Two of these, face to face, carry the alternating flux through and round the winding of a switched-mode transformer. At 100 kHz and 0.1 T peak a pair must give 6.5 V a turn, lose under 1 W a half at 100 °C, and reach 3,000 nH per turn squared with no gap.

Take the mating plane and the winding's axis as datum. The coil former has a 15.1 mm round bore and 29.6 mm round flanges on that axis, and reaches 12.1 mm behind the plane, where its edges have 0.3 mm rounds. It needs 0.25 mm of play on each diameter and 0.13 mm at its end, on every part shipped. Leads leave at both sides. A spring clip with a flat 27 by 12.6 mm pad presses centrally on the back with up to 60 N. Stay within 44 by 19 mm, and 19.5 mm behind the plane with the clip on. We need 500,000 a year.

Low loss at 100 kHz and high inductance call for manganese-zinc ferrite. At this volume it is dry-pressed along the post and fired, so the walls are straight and nothing is undercut.

Fired sizes stray about 2%. A 14.5 mm post grows to 14.8 mm at most and clears the 15.1 mm bore; at its smallest it still gives 7.0 V a turn. The legs are hollowed to 30.5 mm across, at least 29.9 mm as fired, round the 29.6 mm flanges. The window is 12.5 mm deep, at least 12.25 mm as fired.

Flux splits equally from the post's 165 mm². Both legs together have 166 mm², and the two sides of the 16.8 by 5.0 mm plate have 167 mm².

Post and legs are ground in one pass, because a 0.05 mm gap at the post alone would halve the inductance. Root fillets of 0.3 mm ease the notches and match the rounds on the former's edges. The back's 0.4 mm chamfer resists chipping and leaves a 37.9 by 15.6 mm flat for the clip.

CAD program (CadQuery, mm):

```python
"""Core half, standing on its back: z = 0 is the back, the mating plane is at z = HEIGHT, and Z is the winding's axis."""

import cadquery as cq

LENGTH = 39.1
WIDTH = 16.8
HEIGHT = 17.5  # from the back to the three ground mating faces
PLATE = 5.0  # the plate and each leg have half the post's section
POST_D = 14.5
WINDOW_D = 30.5  # across the legs' hollows
OUTER_R = 0.8  # the legs' outer corners
INNER_R = 1.5  # the legs' corners at the window
EDGE_R = 1.0  # the plate's edges under the winding; formed with the floor by a shelf of the die
ROOT_R = 0.3
RUN_OUT = 0.02  # the window's rounds blend into the side faces
BACK_CHAMFER = 0.4
LAND = 0.2  # flat round the chamfer, which gives the back's punch a blunt rim
height = HEIGHT

# Outer legs, hollowed round the winding, and centre post
core = (
    cq.Workplane("XY")
    .box(LENGTH, WIDTH + 2 * RUN_OUT, height, centered=(True, True, False))
    .cut(cq.Workplane("XY").circle(WINDOW_D / 2).extrude(height))
    .edges("|Z")
    .filter(lambda e: abs(e.Center().x) < WINDOW_D / 2 and abs(e.Center().y) > WIDTH / 2)
    .fillet(INNER_R)
    .union(cq.Workplane("XY").circle(POST_D / 2).extrude(height))
)

# Back plate
plate = (
    cq.Workplane("XY")
    .box(LENGTH, WIDTH + 2 * RUN_OUT, PLATE, centered=(True, True, False))
    .edges("|X and >Z")
    .fillet(EDGE_R)
)
core = core.union(plate)

# The die's outline: straight walls with round corners
outline = (
    cq.Workplane("XY", origin=(0, 0, BACK_CHAMFER))
    .box(LENGTH, WIDTH, height, centered=(True, True, False))
    .edges("|Z")
    .fillet(OUTER_R)
)
core = core.intersect(outline)

# Roots of post and legs
core = (
    core.edges()
    .filter(
        lambda e: e.geomType() != "LINE"
        and PLATE - EDGE_R < e.Center().z < PLATE + ROOT_R
    )
    .fillet(ROOT_R)
)

# Back, chamfered against chipping inside a flat land
back = (
    cq.Workplane("XY", origin=(0, 0, BACK_CHAMFER))
    .placeSketch(
        cq.Sketch()
        .rect(LENGTH - 2 * LAND, WIDTH - 2 * LAND)
        .vertices()
        .fillet(OUTER_R - LAND)
    )
    .extrude(-BACK_CHAMFER, taper=45)
)

result = core.union(back)
```
